- The touch surface of a small release lever on an optical module: a fingertip hooks it from behind and pulls with up to 30 N.
- It goes on a steel U, 0.7 mm thick. Measured from the lever's pivot: the bar is 3.2 mm wide, x -0.6 to 2.6, with its inner face 9.5 mm below. The legs' inner faces are 9.8 mm either side of centre; inside bend radius 2.8 mm.
- Behind it stands a flange, face at x 4.6, lower edge 9.3 mm below the pivot. A fingertip must get in between.
- The module's nose, 8.6 mm either side of centre and 8.1 mm deep below the pivot, must stay clear.
- Limits: 12.5 mm either side of centre, 12 mm below the pivot.
- Blue, the code for 1310 nm; flammability V-0; 0 to 70 °C.
- 100,000 a year.

A clip-on cap could be pulled off by the finger that works it. I mould the grip round the steel instead, as a closed sleeve over the bar and both bends, so that it cannot slide off. The material is blue V-0 nylon 6.

The skin is 0.6 mm, but 1.3 mm under the bar. That makes the section 4.4 x 2.6 mm and the whole grip 22.2 mm wide. Its inner face still clears the nose by 0.6 mm at the sides and 0.8 mm below.

The rear face is flat and square, because that is where the finger hooks. It lies at x 3.2, which leaves 1.4 mm to the flange, and the grip reaches 2.2 mm below the flange's edge. The long outer edges are rounded by only 0.3 mm to keep that hold.

The grip does not let a fingertip in between: 1.4 mm takes a fingernail, a fingertip is some 10 mm thick, and even the bare bar would leave only 2 mm. The finger has to hook the rear face below the flange. A 0.6 mm skin under the bar would give it just 1.5 mm there, which is too little, so the skin under the bar is 1.3 mm. The grip then reaches 11.5 mm below the pivot. That uses nearly all the room there is: as the lever swings, the rear corner dips to 11.9 mm, within the 12 mm.

The model, in FreeCAD:

```python
"""Bail grip. A closed sleeve round the bar and both bends; a fingertip hooks its square rear face."""

import FreeCAD as App
import Part
from FreeCAD import Vector
from math import sqrt

PLAY = 0.05
BAIL_T, BAIL_R, BAIL_Y, BAIL_REACH = 0.7, 2.8, 9.8, 9.5  # Y and REACH are inside sizes
BAR_X0, BAR_X1 = -0.6, 2.6  # the bar inside the grip
GRIP_SKIN, GRIP_TOP, GRIP_R = 0.6, BAIL_R - BAIL_REACH, 0.3
GRIP_UNDER = 1.3  # the skin under the bar, for a finger that hooks it below the flange


def bail_bar(skin=0, under=0):
    """The bar and both bends of the bail, or of the grip round them."""
    y, z = BAIL_Y - BAIL_R, GRIP_TOP  # centre of a bend
    inner, outer = BAIL_R - skin, BAIL_R + BAIL_T + under
    outer_y = y + skin - under  # centre of the outer bend, set in so that the sides keep their skin
    k = sqrt(0.5)
    x = BAR_X0 - skin

    def line(a, b):
        return Part.LineSegment(Vector(x, *a), Vector(x, *b)).toShape()

    def arc(a, b, c):
        return Part.Arc(Vector(x, *a), Vector(x, *b), Vector(x, *c)).toShape()

    wire = Part.Wire([
        arc((-outer_y - outer, z), (-outer_y - k * outer, z - k * outer), (-outer_y, z - outer)),
        line((-outer_y, z - outer), (outer_y, z - outer)),
        arc((outer_y, z - outer), (outer_y + k * outer, z - k * outer), (outer_y + outer, z)),
        line((outer_y + outer, z), (y + inner, z)),
        arc((y + inner, z), (y + k * inner, z - k * inner), (y, z - inner)),
        line((y, z - inner), (-y, z - inner)),
        arc((-y, z - inner), (-y - k * inner, z - k * inner), (-y - inner, z)),
        line((-y - inner, z), (-outer_y - outer, z)),
    ])
    return Part.Face(wire).extrude(Vector(BAR_X1 - BAR_X0 + 2 * skin, 0, 0))


def edges_along_y(shape, z):
    """The straight edges along Y at height z."""
    edges = []
    for edge in shape.Edges:
        box = edge.BoundBox
        if box.XLength < 1e-3 and abs(box.ZMin - z) < 1e-3 and abs(box.ZMax - z) < 1e-3:
            edges.append(edge)
    return edges


grip = bail_bar(GRIP_SKIN, GRIP_UNDER)
grip = grip.makeFillet(GRIP_SKIN - PLAY, edges_along_y(grip, GRIP_TOP))
# the rounding runs on along the tangent edges, over the bends and round both ends
grip_bottom = GRIP_TOP - BAIL_R - BAIL_T - GRIP_UNDER
grip = grip.makeFillet(GRIP_R, edges_along_y(grip, grip_bottom))

result = grip.cut(bail_bar()).removeSplitter()
Part.show(result)
```
